- The face of a robot arm to which users bolt grippers, often changing them.
- Tool side: ISO 9409-1-50-4-M6, with spigot 63, recess 31.5 H7, four M6 on a circle of 50 and a 6 mm pin hole. M6 steel inserts are at hand, M10 outside and 9 long.
- Arm side: a force sensor 81 across, its face 17.05 mm behind the tool face. It has a centring bore of 20, 2.5 deep, six M4 clearance holes on a circle of 72, with screws that come from its side and reach 5 mm past its face, and a slip hole, 4.5 deep, for a loose 3 x 8 dowel. That hole is 22 from the centre, midway between two screws and, seen from the tool, a quarter turn clockwise from the pin hole.
- A fixed skirt, bore 83, surrounds the flange and ends 6.5 behind the tool face. It must not touch, or the sensor reads wrongly. A soft ring 3 wide and 2.5 thick closes the gap at its mouth.
- Load: 123 N, and moments to 24 N m.
- Coolant splashes. 100 a year.

Nearly every surface is round about one axis, and the two centring seats must run true to each other. So it is turned from aluminium 6061 in two chuckings and drilled in a jig.

Frequent tool changes would wear M6 threads in aluminium. The four holes are therefore tapped M10, 9.3 mm deep, so that the steel inserts sit just below the face.

The standard's 63 mm spigot is 6.5 mm long, which brings it exactly to the skirt's end. Behind it the body steps to 78.6 mm for 3 mm, the seat of the soft ring, and then to the sensor's 81 mm. That leaves 1 mm all round inside the skirt.

A boss of 19.96 mm, 2 high, centres the flange in the sensor, and the dowel, pressed 4 mm deep into a reamed hole of 2.97 mm, sets its angle. The M4 threads are blind, 6.5 mm deep, so coolant cannot follow them. The recess is 6 mm deep and leaves 11 mm of metal behind it.

CAD program (build123d, mm):

```python
"""Tool flange. The tool face looks to -z and lies at z = -55.05; the sensor's face is at z = -38."""

from dataclasses import dataclass
from build123d import *

WRIST_DROP = 119.85
TOOL_LENGTH = 116.55
JOINT_GAP = 1.5
BAND_THICK = 1.6
FLAT_RING_THICK = 2.5
FLAT_RING_STRETCH = 0.6
PORT_SHOULDER = 2.5
HEAD_SINK = 0.3
SLIP = 0.02
DOWEL = 3
DOWEL_LONG = 8
REAM_FIT = 0.03
SLEEVE_WALL = 7
SHIELD_FLANGE = 3
SHIELD_SPIGOT = 2
STAR_THICK = 1.4
RING_HEIGHT = 3
CATCH_SPRING = 0.7
CLUTCH_SHIM = 0.5
CLUTCH_WASHER = 1
RING_GAP = 1.2
ANCHOR_HIGH = 8


@dataclass(frozen=True)
class Port:
    """A socket that takes a spigot and a ring of radial M4 screws under a flat ring."""
    d: float
    screws: int
    wall: float
    bore = property(lambda p: p.d / 2 - p.wall)
    screw_long = property(lambda p: p.wall + 5)
    throat = property(lambda p: p.bore - PORT_SHOULDER)
    groove = property(lambda p: p.d / 2 - BAND_THICK)
    ring_d = property(lambda p: 2 * (p.groove - FLAT_RING_STRETCH + FLAT_RING_THICK))


@dataclass(frozen=True)
class Gear:
    """Catalogue sizes of a hollow strain wave unit."""
    size: int
    flange_d: float
    flange_thick: float
    flange_circle: float
    screw: int
    body_d: float
    depth: float
    rise: float
    length: float
    bore: float
    shaft_d: float
    output_d: float
    output_circle: float
    input_d: float
    input_circle: float
    input_screw: int
    rated: int
    peak: int


@dataclass(frozen=True)
class Kit:
    """What joints with one motor diameter share: end shield, bearings, brake, encoders and board."""
    name: str
    stator_d: float
    gap_d: float
    rotor_bore: float
    winding: float
    bare_rim: float
    journal: float
    bearing_d: float
    bearing_wide: float
    inner_ring_d: float
    shaft_bore: float
    tube_d: float
    tube_bore: float
    tube_bearing_d: float
    tube_bearing_wide: float
    tube_inner_ring_d: float
    ring_d: float
    ring_bore: float
    nut_flange: float
    spanner_d: float
    post: float
    catch_r: float
    stem_d: float
    collar: float
    spring_high: float
    bus_d: float
    anchor_z: float
    post_r = property(lambda k: k.stator_d / 2 + SLEEVE_WALL / 2)
    board_r = property(lambda k: k.stator_d / 2 + SLEEVE_WALL)
    register = property(lambda k: k.stator_d / 2 - 0.8)
    collar_d = property(lambda k: k.stem_d + 4)
    catch_top = property(lambda k: SHIELD_FLANGE + CATCH_SPRING + k.collar)
    head_r = property(lambda k: k.stator_d / 2 - 4.5)
    lead_r = property(lambda k: k.stator_d / 2 - 6)
    boss_top = property(lambda k: k.bearing_wide + 0.3)
    washer_d = property(lambda k: k.bearing_d - 2)
    spring_z = property(lambda k: k.bearing_wide + CLUTCH_SHIM)
    washer_z = property(lambda k: k.spring_z + k.spring_high)
    star_z = property(lambda k: k.washer_z + CLUTCH_WASHER)
    nut_z = property(lambda k: k.star_z + STAR_THICK)
    nut_high = property(lambda k: k.nut_flange + RING_HEIGHT)
    nut_thread = property(lambda k: k.journal - 1)
    output_ring_z = property(lambda k: k.nut_z + k.nut_high + RING_GAP)
    output_ring_bore = property(lambda k: k.tube_d - 1)
    tube_seat = property(lambda k: k.tube_d + 1)
    head_top = property(lambda k: k.output_ring_z + RING_HEIGHT - 0.3)
    board_z = property(lambda k: SHIELD_FLANGE + k.post)
    anchor = property(lambda k: (k.post_r, k.board_r, k.bus_d, ANCHOR_HIGH, k.anchor_z))


@dataclass(frozen=True)
class Clutch:
    """The disc spring that grips a brake star, and the torque in N m at which the star slips. Its cone is 1.4 to 1.5 times its thickness, so that it is fitted
    on the level part of its curve: 0.1 more or less changes the force by 6 % at most. The shim under it is chosen until the star slips within 10 %."""
    thick: float
    free: float
    newtons: int
    slips: float


@dataclass(frozen=True)
class Joint:
    """A joint module. Its axis is z with the lid up; its side port points along x."""
    name: str
    gear: Gear
    kit: Kit
    clutch: Clutch
    stack: float
    hub: float
    end_r: float
    rim_r: float
    end: float
    rim: float
    slant: float
    top: float
    port: Port
    reach: float
    output: Port
    web: float
    gear_screw: float
    output_screw: float
    speed: int
    face = property(lambda j: -j.end - JOINT_GAP)
    seat = property(lambda j: j.face + j.gear.rise)
    input_z = property(lambda j: j.face + j.gear.length - 1)
    stack_z = property(lambda j: j.input_z + 3.5)
    deck = property(lambda j: j.input_z + j.hub + j.gear.input_screw + 1.5 + SHIELD_SPIGOT)
    nut_seat = property(lambda j: j.deck - j.input_z + j.kit.nut_z)


WRIST_PORT = Port(89, 6, 5)
GEAR_17 = Gear(17, 84, 7, 74, 3, 64, 28.5, 20, 56.5, 19, 24, 54, 40, 32, 25.5, 3, 24, 54)
SMALL_KIT = Kit("Small", 60, 43, 33, 4.5, 1.8, 17, 26, 5, 19.9, 13, 12, 9.525, 18, 4, 13.9, 28, 23, 1, 1.5, 17, 20.5, 4, 2, 0.6, 2.3, 9.5)
WRIST = Joint("Wrist", GEAR_17, SMALL_KIT, Clutch(0.45, 1.1, 200, 0.75), stack=10, hub=16, end_r=45, rim_r=48, end=60, rim=34, slant=19, top=62,
              port=WRIST_PORT, reach=WRIST_DROP - 60 - JOINT_GAP, output=WRIST_PORT, web=6, gear_screw=12, output_screw=10, speed=180)
TOOL_FACE = -TOOL_LENGTH - WRIST.face
SENSOR_BOTTOM = -38
FLANGE_SPIGOT, FLANGE_RECESS, FLANGE_CIRCLE, FLANGE_BOSS = 63, 31.5, 50, 6.5  # ISO 9409-1-50-4-M6
SENSOR_D, SENSOR_PILOT, SENSOR_CIRCLE = 81, 20, 44
TOOL_RIM = TOOL_FACE + FLANGE_BOSS
TOOL_SKIRT_BORE = 83
INSERT_D = 10
INSERT_LONG = 9
TOOL_SEAL_THICK, TOOL_SEAL_WIDE, TOOL_SEAL_SQUEEZE = 2.5, 3, 0.3
TOOL_SEAL_D = TOOL_SKIRT_BORE + 2 * TOOL_SEAL_SQUEEZE
PITCH = {3: 0.5, 4: 0.7, 5: 0.8, 6: 1, 8: 1.25, 10: 1.5}
SINK_D = 9
CUT = Mode.SUBTRACT
HERE = Location()
FLIP = Rot(180, 0, 0)
TO_REAR = Plane.XZ.location


@dataclass
class Holes:
    """Like holes, each entering along its place's -z. kind: drill, tap, ream or sink (countersunk for M4)."""
    at: list
    d: float
    depth: float
    kind: str = "drill"
    blind: bool = False
    pilot = property(lambda h: round(h.d - PITCH[h.d] + 0.001, 1) if h.kind == "tap" else h.d)
    drilled = property(lambda h: h.depth + (2 * PITCH[h.d] if h.kind == "tap" and h.blind else 0))


def hole_shape(holes):
    r = holes.d / 2
    mouth = [(0, 0.6), (SINK_D / 2 + 0.35, 0.6), (SINK_D / 2 + 0.35, 0.35), (r, r - SINK_D / 2)] if holes.kind == "sink" else [(0, 0.2), (r, 0.2)]
    beyond = [(holes.pilot / 2, -holes.depth), (holes.pilot / 2, -holes.drilled)] if holes.drilled > holes.depth else []
    with BuildPart() as hole:
        spin(mouth + [(r, -holes.depth)] + beyond + [(0, -holes.drilled - 0.3 * holes.pilot * holes.blind)])
    return hole.part


def drill(*patterns):
    if patterns:
        add([at * shape for holes, shape in zip(patterns, map(hole_shape, patterns)) for at in holes.at], mode=CUT)


def circle_of(d, count, z=0, start=0, facing=HERE):
    return [Rot(0, 0, start + 360 * k / count) * Pos(d / 2, 0, z) * facing for k in range(count)]


def spin(profile, mode=Mode.ADD, at=HERE):
    """Revolves a profile of (radius, z) about a place's z axis."""
    with BuildSketch(Plane(at * TO_REAR)) as section:
        Polygon(*profile, align=None)
    revolve(section.sketch, Axis(at), mode=mode)


def make_turned(profile, *patterns):
    with BuildPart() as piece:
        spin(profile)
        drill(*patterns)
    return piece.part


FLANGE_DOWEL = Pos(0, SENSOR_CIRCLE / 2, SENSOR_BOTTOM)
SENSOR_RING = Holes(circle_of(72, 6, SENSOR_BOTTOM), 4, 6.5, "tap", True)
TOOL_SEAL_SEAT = TOOL_SEAL_D / 2 - TOOL_SEAL_THICK
TOOL_FLANGE_PROFILE = [(0, TOOL_FACE + 6), (FLANGE_RECESS / 2, TOOL_FACE + 6), (FLANGE_RECESS / 2, TOOL_FACE + 0.5), (FLANGE_RECESS / 2 + 0.5, TOOL_FACE),
                       (FLANGE_SPIGOT / 2 - 0.5, TOOL_FACE), (FLANGE_SPIGOT / 2, TOOL_FACE + 0.5), (FLANGE_SPIGOT / 2, TOOL_RIM),
                       (TOOL_SEAL_SEAT - 0.3, TOOL_RIM), (TOOL_SEAL_SEAT, TOOL_RIM + 0.3), (TOOL_SEAL_SEAT, TOOL_RIM + TOOL_SEAL_WIDE),
                       (SENSOR_D / 2, TOOL_RIM + TOOL_SEAL_WIDE), (SENSOR_D / 2, SENSOR_BOTTOM),
                       (SENSOR_PILOT / 2 - SLIP, SENSOR_BOTTOM), (SENSOR_PILOT / 2 - SLIP, SENSOR_BOTTOM + 1.6), (SENSOR_PILOT / 2 - 0.4, SENSOR_BOTTOM + 2), (0, SENSOR_BOTTOM + 2)]
TOOL_FLANGE_HOLES = [Holes(circle_of(FLANGE_CIRCLE, 4, TOOL_FACE, 45, FLIP), INSERT_D, INSERT_LONG + HEAD_SINK, "tap", True),
                     Holes([Pos(FLANGE_CIRCLE / 2, 0, TOOL_FACE) * FLIP], 6, 7, "ream", True), SENSOR_RING,
                     Holes([FLANGE_DOWEL], DOWEL - REAM_FIT, DOWEL_LONG / 2 + 1, "ream", True)]

result = make_turned(TOOL_FLANGE_PROFILE, *TOOL_FLANGE_HOLES)
```
